- Links a lifter's moving collar to the cam that works its end switches, 40 mm of travel.
- Datum: the collar's rear face, which has an M4 thread with 6 mm of usable depth.
- The cam's seat is 128 mm behind that face, at the bottom of a 5.2 mm bore, 20 mm deep, that takes the rod's end. An M3 screw comes through the cam from behind, reaches 5 mm past the seat and must clamp the cam firmly.
- On its way the rod passes through two fixed parts, by holes of 6 and 5.8 mm, which it must not touch.
- Side load from the switches: 1 N at the cam.
- It is screwed in at the bench with hand tools and must not work loose.
- Dry air, room temperature. One per lifter, 300 lifters a year.

A 5 mm rod enters the cam's bore with 0.2 mm of play and leaves 0.4 mm all round in the tighter of the two fixed holes. Under 1 N at 128 mm it bends by FL³/3EI = 0.12 mm, so it stays clear even without help from the cam's end.

I take bright 303 bar, which turns easily and needs no paint. One end is an M4 stud 5.5 mm long, with a relief behind the thread so that the 5 mm shoulder seats flat on the collar. That face sets the length, and thread lock keeps it there.

The other end is square, with only a 0.1 mm chamfer, and is tapped M3. The screw pulls the cam onto the whole end face, which clamps better than a nut on a thin stud. Two flats, 4 mm apart and 8 long, take a spanner while the stud or the cam screw is tightened.

CAD program (CadQuery, mm):

```python
"""Tail rod. z = 0 is the stud's tip; the collar's rear face, the datum, lies at z = TAIL_STUD_L.

A name in _AT is a station in the lifter, counted from the underside of the housing's flange; the stud's tip is at TAIL_AT.
"""

import cadquery as cq

STROKE = 40
DROP = 5
RISE = STROKE - DROP
EDGE = 0.5
PITCH = {2: 0.4, 2.5: 0.45, 3: 0.5, 4: 0.7, 5: 0.8, 6: 1}  # ISO 261 coarse
POINT = 0.3  # height of a drill's point, in diameters
FLANGE_T = 15
SPIGOT_H = 10
SPIGOT_AT = -FLANGE_T - SPIGOT_H
RING_SEAT_AT = -11
BELLOWS_SHUT = 21.5
BELLOWS_L = BELLOWS_SHUT + RISE
RING_PLUG_L = RING_SEAT_AT - SPIGOT_AT
RING_RIM_T = 1.5
LIP_H = 1
RING_L = RING_PLUG_L + RING_RIM_T + LIP_H
BELLOWS_AT = SPIGOT_AT + RING_L
COLLAR_HUB_L = BELLOWS_SHUT - 1.5
COLLAR_NOSE_L = 2
COLLAR_T = 10.5
COLLAR_LIP_Z = COLLAR_NOSE_L + COLLAR_HUB_L
COLLAR_L = COLLAR_LIP_Z + LIP_H + COLLAR_T
COLLAR_AT = BELLOWS_AT + BELLOWS_L - COLLAR_LIP_Z
SPLINE_AT = COLLAR_AT + COLLAR_L
CAM_AT = 167.5
CAM_L = 25
TAIL_D = 5
TAIL_FLOOR_T = 5
TAIL_STUD_D = 4
TAIL_STUD_L = 5.5
TAIL_TAP_L = 6.5
TAIL_FLATS, TAIL_FLATS_AT, TAIL_FLATS_L = 4, 150, 8  # for a spanner
TAIL_AT = SPLINE_AT - TAIL_STUD_L
TAIL_L = CAM_AT + CAM_L - TAIL_FLOOR_T - TAIL_AT
TAIL_RELIEF = (3.1, TAIL_STUD_L - 1.3, 1.3)


def groove(root, z, width, mouth):
    """The room of a groove, from its root diameter to its mouth."""
    return cq.Workplane(origin=(0, 0, z)).circle(mouth / 2).circle(root / 2).extrude(width)


def drill_depth(d, thread_l):
    """How deep the tap drill's full diameter goes under a blind thread."""
    return thread_l + 1.6 * PITCH[d]


def tapped(d, thread_l):
    """The room of a blind tapped hole, going down from z = 0."""
    drill = d - PITCH[d]
    depth = drill_depth(d, thread_l)
    return (
        cq.Workplane("XZ")
        .polyline([
            (0, 0),
            (d / 2, 0),
            (d / 2, -thread_l),
            (drill / 2, -thread_l),
            (drill / 2, -depth),
            (0, -depth - POINT * drill),
        ])
        .close()
        .revolve(360, (0, 0), (0, 1))
    )


stud = cq.Workplane().circle(TAIL_STUD_D / 2).extrude(TAIL_STUD_L).faces("<Z").chamfer(EDGE)
shank = (
    cq.Workplane(origin=(0, 0, TAIL_STUD_L))
    .circle(TAIL_D / 2)
    .extrude(TAIL_L - TAIL_STUD_L)
    .faces(">Z")
    .chamfer(0.1)
)
flats = (
    cq.Workplane(origin=(0, 0, TAIL_FLATS_AT - TAIL_AT))
    .pushPoints([(side * (TAIL_FLATS + TAIL_D) / 2, 0) for side in (-1, 1)])
    .rect(TAIL_D, TAIL_D)
    .extrude(TAIL_FLATS_L)
)

rod = (
    stud.union(shank)
    .cut(groove(*TAIL_RELIEF, TAIL_D))
    .cut(tapped(3, TAIL_TAP_L).translate((0, 0, TAIL_L)))
    .cut(flats)
)

result = rod
```
